- End stop for the carriage of a linear axis, one at each end of the stroke.
- It must stop 30 kg, and a 0.6 kg carriage, from 500 mm/s; the screw and motor that turn with them add about 0.5 J.
- Datum: screw axis and the wall the stop sits on.
- Wall: two drilled 3.0 holes, 17 apart, 10.5 below the axis; usable depth 3.5.
- A collar turns inside a 17 mm hole in that wall, round the axis; keep out of it.
- Screw heads, 5.5 round and 3 high, stand on the wall 14.3 to each side and 8.3 below the axis. The carriage's flat steel plate must never reach them.
- Channel floor: 15 below the axis.
- Length costs stroke, and 210 mm of it must remain: 7.5 at most.
- Grease and dust; 10 to 40 °C.
- 2,400 a year.

The energy is 0.5 x 30.6 x 0.5² = 3.8 J, and the squeeze must end before the plate is 3 mm from the wall. A solid polyurethane pad 7.5 long is estimated to take 4.3 J in 3.6 mm, which leaves 3.9. With the 0.5 J of the turning parts nothing is spare, so a crash test has to confirm it.

The pad is 21 wide and 6.2 high. Its sides stay 1 mm from the screw heads, and its underside 1.3 above the floor, which gives the rubber somewhere to bulge. The top has a shallow arch that follows the collar's 17 mm hole.

Two stems of 3.2 press into the 3.0 holes and hold by 3.5 barbs, so a worn pad pulls out and a new one goes in without screws or glue.

TPU is injection moulded in one piece with its stems. The mould parts at the pad's back, the sides taper by 1 degree, and the corners are rounded by 1. One shape serves both ends.

The part in build123d (millimetres):

```python
"""Buffer. The origin is on the screw axis, at the wall's face; z points away from the wall and x points up. The heights in the constants count from the machine bed, 22 below the screw axis. Its stems are pressed into drilled holes and hold there by barbs."""

from build123d import *

AXIS_Z = 22
LEAD_IN = 0.3
DRAFT = 1
COLLAR_WAY_D = 17
BUFFER_W, BUFFER_BOTTOM, BUFFER_TOP, BUFFER_L, BUFFER_R = 21, 8.3, 14.5, 7.5, 1
BUFFER_STEM_D = 3.2
BUFFER_STEM_L = 3
BARB_D = 3.5
BARB_L = 1.5
BUFFER_Y, BUFFER_Z = 8.5, 11.5
SIDES = (1, -1)
BUFFERS = [(s * BUFFER_Y, BUFFER_Z) for s in SIDES]


class Turned(BasePartObject):
    """A solid of revolution about z from its (radius, z) corners."""

    def __init__(self, *corners, mode=Mode.ADD):
        outline = Face(Wire.make_polygon([(r, 0, z) for r, z in corners]))
        super().__init__(Solid.revolve(outline, 360, Axis.Z), mode=mode)


barb = BARB_L - BUFFER_STEM_L
with BuildPart() as buffer:
    with BuildSketch() as outline:
        with Locations((BUFFER_BOTTOM - AXIS_Z, 0)):
            Rectangle(BUFFER_TOP - BUFFER_BOTTOM, BUFFER_W, align=(Align.MIN, Align.CENTER))
        Circle(COLLAR_WAY_D / 2, mode=Mode.SUBTRACT)
        fillet(outline.vertices(), BUFFER_R)
    extrude(amount=BUFFER_L, taper=DRAFT)
    with Locations(*[(z - AXIS_Z, y) for y, z in BUFFERS]):
        Turned((0, -BUFFER_STEM_L), (BUFFER_STEM_D / 2 - LEAD_IN, -BUFFER_STEM_L), (BARB_D / 2, barb), (BUFFER_STEM_D / 2, barb), (BUFFER_STEM_D / 2, 0), (0, 0))

result = buffer.part
```
